This piece turns the steering horn of a 1/10-scale driverless car and lets it give way in a crash. Depths run down from the servo's face.

- A hexagon hub, 8 mm across flats, sits on the servo's spline from 1 to 5 mm. It gets glued to your part.
- The chassis floor's underside is at 1 mm, with an opening 20.6 mm wide round the axis.
- The horn is a cup 26 mm across with its rim at 3.5 mm. Two opposite right-angled notches, between radii 9 and 11.8 mm, have their apex at 8.4 mm. They are 1.9 mm deep, and from their edges greased ramps of 25 degrees climb to the rim. The horn yields downward; its 12.1 mm hole surrounds your part.
- A spring, 12.4 mm inside, presses the cup up with 36 to 60 N. Its seat disc, which guides the cup, meets your part at 16 mm, with a 5.94 mm spigot 2.5 mm long.
- An M3 screw runs up the axis.

The servo stalls at 0.9 N m. Dusty floors; 20 a year.

Two teeth have to centre the horn without play and ride out of its notches under overload. I make them right-angled like the notches, with tips rounded to 1.5 mm so that they touch on the flanks. At stall each carries 0.9/(2 x 0.0104) = 43 N, little for a root about 10 mm wide and 2.3 mm thick. They clear the cup's ring by 0.25 mm on both sides.

The flange above them ends 0.3 mm over the cup's rim, so the teeth seat first, and stays 0.5 mm under the floor. Below, an 11.8 mm stem passes through cup and spring to the disc.

Teeth, stem and hexagon pocket in one piece suit sintered PA12. The pocket is 8.1 mm across, which leaves room for glue. Only the 6 mm socket for the disc's spigot is milled, because it centres the disc that guides the horn.

The model, in CadQuery:

```python
"""Saver hub. z runs up, and the servo's face lies at z = 85. Its two teeth centre the cup without play. At 0.55 to 0.8 N m they push it down against the spring, and ride up its greased ramps."""

import math
import cadquery as cq

END_PLAY = 0.3
LEAD_IN = 0.4
SERVO_FACE = 85
SAVER_TOP = 81.5
SAVER_R = 13
SAVER_SEAT = 69
SAVER_STEM = 11.8
SAVER_PILOT = 6
SAVER_SOCKET = 3
CAM_RING = (9, 11.8)
CAM_APEX = 76.6
ADAPTER_AF = 8
ADAPTER_Z = (80, 84)
TUB_FOOT = 84


def cam_vee(top):
    """A right-angled V that stands on the cam's apex."""
    half = top - CAM_APEX
    return [(0, CAM_APEX), (half, top), (-half, top)]


flange, stem = SAVER_TOP + END_PLAY, SAVER_STEM / 2

ring = (
    cq.Workplane("XY", origin=(0, 0, CAM_APEX))
    .circle(CAM_RING[1] - 0.25)
    .circle(CAM_RING[0] + 0.25)
    .extrude(flange - CAM_APEX)
)
teeth = (
    cq.Workplane("YZ")
    .polyline(cam_vee(flange))
    .close()
    .extrude(SAVER_R, both=True)
    .edges("<Z")
    .fillet(1.5)
    .intersect(ring)
)
body = (
    cq.Workplane("XZ")
    .polyline([
        (1.6, SAVER_SEAT), (stem - LEAD_IN, SAVER_SEAT), (stem, SAVER_SEAT + LEAD_IN), (stem, flange), (SAVER_R, flange), (SAVER_R, TUB_FOOT - 0.5),
        (9.7, TUB_FOOT - 0.5), (9.2, SERVO_FACE - 0.5), (1.6, SERVO_FACE - 0.5),
    ])
    .close()
    .revolve(360, (0, 0, 0), (0, 1, 0))
)
adapter = (
    cq.Workplane("XY", origin=(0, 0, ADAPTER_Z[0]))
    .polygon(6, 2 * (ADAPTER_AF + 0.1) / math.sqrt(3))
    .extrude(SERVO_FACE - ADAPTER_Z[0])
)
socket = cq.Workplane("XY", origin=(0, 0, SAVER_SEAT)).circle(SAVER_PILOT / 2).extrude(SAVER_SOCKET)

result = body.union(teeth).cut(adapter).cut(socket)
```
